Under a drone's battery tray, an 18 mm leg tube runs across (x) and a 12 mm equipment rail runs fore and aft (y), its axis 22 mm below the leg's. The part to design clamps the leg from below and carries the rail. Above the leg lies a saddle whose underside is 0.4 mm over the leg's axis; two M4 × 20 screws come down through it at y = ±13, with 13.6 mm of their length used up by tray and saddle. The rail slides in endways and must then be locked. Four such points share a hook load of 88 N, and they hold the leg when one skid lands first. 200 a year, outdoors.

Clamp and rail seat sit one above the other, so a single block does both. I mill it from 6061, profiled on its side, and drill the rail bore and the threads in a jig.

The block is 34 mm long, 18 mm thick and reaches 33 mm below the leg's axis. Its half-round groove stops 0.4 mm short of that axis, so with the saddle a 0.8 mm gap stays open and the screws really squeeze the tube. At y = ±13 each screw hole has 2 mm of metal toward the groove and 2 mm outside. The threads are 9 mm deep, and the screws use more than 5 mm of them.

The rail bore is 12.2 mm, an easy slide, with 6.9 mm of metal between it and the leg's groove. An M4 set screw from below locks the rail through a 4.9 mm floor. The hook's share is only 22 N each. The flanks are upright, so the long drill starts and ends square.

CAD program (CadQuery, mm):

```python
"""Rail hanger. Heights count from the plane of the drone's arms, 121 mm above the leg's axis."""

import cadquery as cq

LEG_D = 18
LEG_Z = -121
CLAMP_W = 34
CLAMP_PITCH = 26
CLAMP_GAP = 0.4
RAIL_D = 12
RAIL_Z = LEG_Z - 22
HANGER_T = 18
HANGER_Z = LEG_Z - 33
RAIL_BORE = RAIL_D + 0.2


def bore(d, plane, at, depth):
    """A cylinder that starts at a point."""
    return cq.Workplane(plane, origin=at).circle(d / 2).extrude(depth)


def span(width, middle=0):
    return middle - width / 2, middle + width / 2


def hanger_side():
    """Its flanks are upright, so that the drill for the rail starts and ends square."""
    half = [(CLAMP_W / 2, HANGER_Z), (CLAMP_W / 2, LEG_Z - CLAMP_GAP)]
    outline = half + [(-y, z) for y, z in half[::-1]]
    return (
        cq.Sketch()
        .polygon(outline + outline[:1])
        .vertices("<Y")
        .fillet(4)
        .reset()
        .push([(0, LEG_Z)])
        .circle(LEG_D / 2, mode="s")
        .reset()
    )


hanger = (
    cq.Workplane("YZ")
    .placeSketch(hanger_side())
    .extrude(HANGER_T / 2, both=True)
    .cut(bore(RAIL_BORE, "XZ", (0, CLAMP_W / 2, RAIL_Z), CLAMP_W))
    .cut(bore(4, "XY", (0, 0, RAIL_Z), -20))
)
for y in span(CLAMP_PITCH):
    hanger = hanger.cut(bore(4, "XY", (0, y, LEG_Z - CLAMP_GAP), -9))
    hanger = hanger.cut(bore(3.3, "XY", (0, y, LEG_Z - CLAMP_GAP), -12))

result = hanger
```
